- Anchors the draw screw of an arm latch on a folding drone, and lets that screw swing aside when the latch opens.
- Datum: centre of the barrel; its axis is z.
- Sits in a 10 mm reamed bore through an aluminium ear 24 mm high. A 7.4 mm slot divides the ear in the middle.
- M5 screw, square to the axis, through the slot; its end stops 1.5 mm past the barrel's axis.
- Pull: 4.5 kN with the latch shut.
- Swing: up to 43° by hand at each folding, without binding.
- The screw is turned now and then to reset the pull.
- Open to rain and grit; 8,000 a year.

The screw pulls in the middle of the slot while the ear holds both ends, so the barrel bends exactly where the thread weakens it. That calls for hard steel: stainless 420, hardened to 48 HRC, which also resists rain and keeps the thread from wearing.

The M5 thread runs through the full 9.8 mm. The screw fills about 6.4 mm of it, 1.3 times its diameter, and the rest is room for resetting the pull.

The barrel is 9.84 mm thick, which leaves 0.16 mm in the bore. It still swings after the small growth and distortion of hardening. At 24 mm it spans the whole ear. The two halves of the ear then share 4,500 N over 16.6 x 9.84 mm, or 28 MPa, which aluminium bears easily.

It is turned from bar, cross-drilled and tapped before hardening, then tumbled. One end has a 0.5 mm chamfer to lead it into the bore.

The part in build123d (millimetres):

```python
"""Barrel nut."""

import math
from build123d import *

PITCH = {3: 0.5, 4: 0.7, 5: 0.8, 6: 1, 8: 1.25, 10: 1, 12: 1}  # M10 and M12 are fine
CAM_HALF = 12
BARREL_D = 10
BARREL_PLAY = 0.16  # of the barrel in its bore; it outlasts hardening
X = Vector(1, 0, 0)
Z = Vector(0, 0, 1)
CUT = Mode.SUBTRACT


def sin(a):
    return math.sin(math.radians(a))


def tan(a):
    return math.tan(math.radians(a))


def frame(origin, z=Z, x=None):
    return Plane(Vector(origin), x_dir=x, z_dir=z).location


def outline(points, radius=0.0):
    """A flat face through corners (x, y) or (x, y, radius)."""
    corners, ends, edges = [Vector(p[0], p[1]) for p in points], [], []
    for k, p in enumerate(corners):
        r = points[k][2] if len(points[k]) > 2 else radius
        back, on = (corners[k - 1] - p).normalized(), (corners[(k + 1) % len(corners)] - p).normalized()
        half = back.get_angle(on) / 2
        ends.append((p + back * (r / tan(half)), p + (back + on).normalized() * (r / sin(half) - r), p + on * (r / tan(half))) if r else (p,))
    for before, corner in zip(ends[-1:] + ends, ends):
        if (before[-1] - corner[0]).length > 1e-6:
            edges.append(Edge.make_line(before[-1], corner[0]))
        if len(corner) > 1:
            edges.append(Edge.make_three_point_arc(*corner))
    face = Face(Wire(edges))
    return face if face.normal_at().Z > 0 else -face


def turned(profile):
    return Solid.revolve(Plane.XZ * outline(profile), 360, Axis.Z)


def tapped(at, along, m, depth, blind=False):
    depth += 0 if blind else 2 * PITCH[m]
    return dict(at=Vector(at), along=Vector(along), d=m, depth=depth, drill=round(m - PITCH[m], 1), drilled=depth + 2.5 * PITCH[m], kind="tap")


def drills(holes, lead=2.0):
    """What the drills, reamers and taps take away."""
    out = []
    for h in holes:
        r, core = h["d"] / 2, h["drill"] / 2
        step = [(r, h["depth"]), (core, h["depth"])] if core < r else []
        out.append(frame(h["at"], h["along"]) * turned([(0, -lead), (r, -lead), *step, (core, h["drilled"]), (0, h["drilled"] + core / tan(59))]))
    return out


def barrel_profile():
    r = (BARREL_D - BARREL_PLAY) / 2
    return [(0, -CAM_HALF), (r - 0.5, -CAM_HALF), (r, 0.5 - CAM_HALF), (r, CAM_HALF), (0, CAM_HALF)]


def barrel_nut_holes():
    return [tapped((-BARREL_D / 2, 0, 0), X, 5, BARREL_D)]


with BuildPart() as nut:
    add(turned(barrel_profile()))
    add(drills(barrel_nut_holes()), mode=CUT)

result = nut.part
```
